Design the compound gear that drives a servo's output wheel. It turns loose on a fixed, hardened 1 mm pin at about 270 rpm and passes 0.06 N m at stall; the output mesh then loads its teeth with 41 N.

Heights are from the gear's underside. The gear below ends at -0.05 mm and the cover's thrust face is at 6.7 mm.

Both mates turn on one axis, 5.7 mm from the pin, with 25° teeth:
- The driver has 9 teeth, module 0.3, shifted outward by 0.35 module, tip radius 1.74 mm, up to 2.7 mm height. Reduce by about 3.1.
- The driven wheel has module 0.4, 21 teeth and tip radius 4.58 mm, from 2.75 to 6.55 mm. Reduce by 3.

Bores can be gauged to about ±0.03 mm. The train is greased, and 100,000 are needed yearly.

The ratios ask for a 28-tooth wheel with a 7-tooth pinion on top. The pinion sets the material: at stall its roots see an estimated 69 MPa. Moist plain nylon yields at 45 to 50, so the gear is moulded in nylon with 30% glass, good for about 100.

Seven teeth are few, so they are shifted outward by 0.25 module and have round roots. The root radius of 1.07 mm leaves 0.55 mm over the bore, and the pin backs that wall.

The wheel is 2.4 mm thick, which keeps it 0.35 mm under the driven wheel that overlaps it. The pinion runs on to 6.65 mm, leaving 0.05 mm of end play at the cover.

The bore is 1.03 mm, +0.035/-0.025. At the small end it still turns; at the large end the teeth don't drift far apart. The gate's stub sits in a 0.2 mm dimple in the underside, so it doesn't stand proud.

The part in CadQuery (millimetres):

```python
"""Third gear."""

from math import acos, cos, degrees, pi, radians, sin, tan
import cadquery as cq


class Stage:
    def __init__(self, module, pinion, wheel, centres, shift, pinion_tip, wheel_tip):
        self.module = module
        self.pinion = pinion
        self.wheel = wheel
        self.centres = centres
        self.shift = shift
        self.pinion_tip = pinion_tip
        self.wheel_tip = wheel_tip


DECK_TOP = 14.4
LEAD_IN = 0.15
OUTPUT_Y, PIN_Y = 5.5, -0.2
STAGE_3 = Stage(0.3, 9, 28, OUTPUT_Y - PIN_Y, 0.35, 1.74, 4.53)
STAGE_4 = Stage(0.4, 7, 21, OUTPUT_Y - PIN_Y, 0.25, 1.87, 4.58)
PRESSURE_ANGLE, BACKLASH, TIP_GAP = 25, 0.02, 0.05
ROOT_ROUND = 0.3  # in modules: height of the round between two teeth
RUN = 0.03
END_PLAY, WHEEL_GAP = 0.05, 0.35  # at each thrust face, and between wheels that overlap
FACE_1, FACE_2, FACE_3, FACE_4 = 0.7, 1.2, 2.4, 3.8
GEAR_1_Z = DECK_TOP + 0.25
GEAR_2_Z = GEAR_1_Z + FACE_1 + WHEEL_GAP
GEAR_3_Z = GEAR_2_Z + FACE_2 + WHEEL_GAP
OUTPUT_Z = GEAR_3_Z + FACE_3 + WHEEL_GAP
SHOULDER_H = 0.1
THRUST_Z = OUTPUT_Z + FACE_4 + SHOULDER_H + END_PLAY  # underside of the top cover's bushing and pin socket
PIN_D = 1
DIMPLE_D = 1.5
DIMPLE_H = 0.2
GATE_D = 0.6
GATE_R = 2.7


def polar(r, angle):
    return r * cos(radians(angle)), r * sin(radians(angle))


def involute(angle):
    return tan(angle) - angle


def toothed(z, module, teeth, shift, root, tip, thinner=0):
    """An involute gear's outline at height z, with round roots and a tooth on +y."""
    alpha = radians(PRESSURE_ANGLE)
    base = module * teeth / 2 * cos(alpha)
    at_base = (pi / 2 + 2 * shift * tan(alpha) - thinner / module) / teeth + involute(alpha)
    waist = root + ROOT_ROUND * module
    start = max(base, waist)
    if start - waist < 0.03:
        waist = start
    radii = [start + (tip - start) * (k / 4) ** 1.5 for k in range(5)]
    flank = [(r, degrees(at_base - involute(acos(base / r)))) for r in radii]
    foot, pitch = flank[0][1], 360 / teeth
    outline = cq.Workplane("XY", origin=(0, 0, z)).moveTo(*polar(waist, 90 - foot))
    for middle in (90 + k * pitch for k in range(teeth)):
        rising = [polar(r, middle - half) for r, half in flank]
        falling = [polar(r, middle + half) for r, half in reversed(flank)]
        if waist < start:
            outline = outline.lineTo(*rising[0])
        outline = (
            outline.spline(rising[1:], includeCurrent=True)
            .threePointArc(polar(tip, middle), falling[0])
            .spline(falling[1:], includeCurrent=True)
        )
        if waist < start:
            outline = outline.lineTo(*polar(waist, middle + foot))
        outline = outline.threePointArc(polar(root, middle + pitch / 2), polar(waist, middle + pitch - foot))
    return outline.close()


def root_radius(stage, mate_tip):
    return stage.centres - mate_tip - TIP_GAP


def pinion_outline(stage, z):
    return toothed(z, stage.module, stage.pinion, stage.shift, root_radius(stage, stage.wheel_tip), stage.pinion_tip)


def wheel_outline(stage, z):
    alpha, teeth = radians(PRESSURE_ANGLE), stage.pinion + stage.wheel
    working = acos(stage.module * teeth / 2 * cos(alpha) / stage.centres)
    shift = (involute(working) - involute(alpha)) * teeth / (2 * tan(alpha)) - stage.shift
    return toothed(z, stage.module, stage.wheel, shift, root_radius(stage, stage.pinion_tip), stage.wheel_tip, BACKLASH)


def bore(d, depth, size=LEAD_IN):
    """A bore from z = 0 up, with a lead-in that opens downward."""
    return (
        cq.Workplane("XZ")
        .polyline([(0, 0), (d / 2 + size, 0), (d / 2, size), (d / 2, depth), (0, depth)])
        .close()
        .revolve(360, (0, 0, 0), (0, 1, 0))
    )


def gate_dimple():
    """It opens downward at z = 0, round the stub that a pin gate leaves."""
    return (
        cq.Workplane("XZ")
        .polyline([
            (0, 0),
            (DIMPLE_D / 2, 0),
            ((DIMPLE_D - DIMPLE_H) / 2, DIMPLE_H),
            (GATE_D / 2, DIMPLE_H),
            (GATE_D / 2, END_PLAY),
            (0, END_PLAY),
        ])
        .close()
        .revolve(360, (0, 0, 0), (0, 1, 0))
    )


driven = STAGE_3
face = FACE_3
driving = STAGE_4
height = THRUST_Z - END_PLAY - GEAR_3_Z
shaft = PIN_D

result = (
    wheel_outline(driven, 0)
    .extrude(face)
    .union(pinion_outline(driving, face).extrude(height - face))
    .cut(bore(shaft + RUN, height))
    .cut(gate_dimple().translate((0, GATE_R, 0)))
)
```
